- Holds four spare rubber hoses upright on the back of a coolant machine, so that the mechanic can pick one out by size.
- Hoses, outside diameter × length: 52.5 × 170, 42.9 × 122, 39.8 × 98 and 36.6 × 74 mm. Together they weigh about 0.3 kg.
- Mounts on a flat, upright 1 mm steel cover, near its bottom edge. The cover is 442 mm wide.
- Room: 80 mm out from the cover. Other hoses hang from 190 mm above the cover's bottom edge.
- The hoses go back wet with coolant, which must not collect.
- Needed: 2,000 a year.

Four hoses in a row need 52.5 + 42.9 + 39.8 + 36.6 = 172 mm. I make an open box 204 mm long and 58 mm deep, which is 202 × 56 mm inside. The widest hose has 3.5 mm to spare across the box, and there is 30 mm to share along it.

The walls are 45 mm high. That keeps the hoses standing, and leaves even the 74 mm one sticking out by about 30 mm to be gripped.

The load is only 3 N, so 1 mm DC01 is ample. It is one laser-cut blank with four folds, powder coated. The corners are left open: the folds need no joining, and coolant drains out through the gaps. The plain rear wall lies flat on the cover for spot welds.

CAD program (FreeCAD, mm):

```python
"""Hose bin."""

import FreeCAD as App
import Part
from FreeCAD import Vector

T = 1
BIN_L = 204
BIN_D = 58
BIN_H = 45


def rounded_block(width, span, z, radius):
    """A block standing on height z, its two bottom edges along X rounded."""
    block = Part.makeBox(width, span, BIN_H, Vector(-width / 2, -span / 2, z))
    edges = [
        e
        for e in block.Edges
        if abs(e.CenterOfMass.z - z) < 0.001 and abs(e.CenterOfMass.x) < 0.001
    ]
    return block.makeFillet(radius, edges)


def folded(span, width, t=T):
    """A strip of sheet, bent up at both ends of its span along Y with an inside radius of t."""
    outside = rounded_block(width, span, 0, 2 * t)
    inside = rounded_block(width, span - 2 * t, t, t)
    return outside.cut(inside)


long_sides = folded(BIN_D, BIN_L - 6 * T)
short_sides = folded(BIN_L, BIN_D - 6 * T).rotated(Vector(0, 0, 0), Vector(0, 0, 1), 90)
hose_bin = long_sides.fuse(short_sides).removeSplitter()

result = hose_bin
Part.show(result)
```
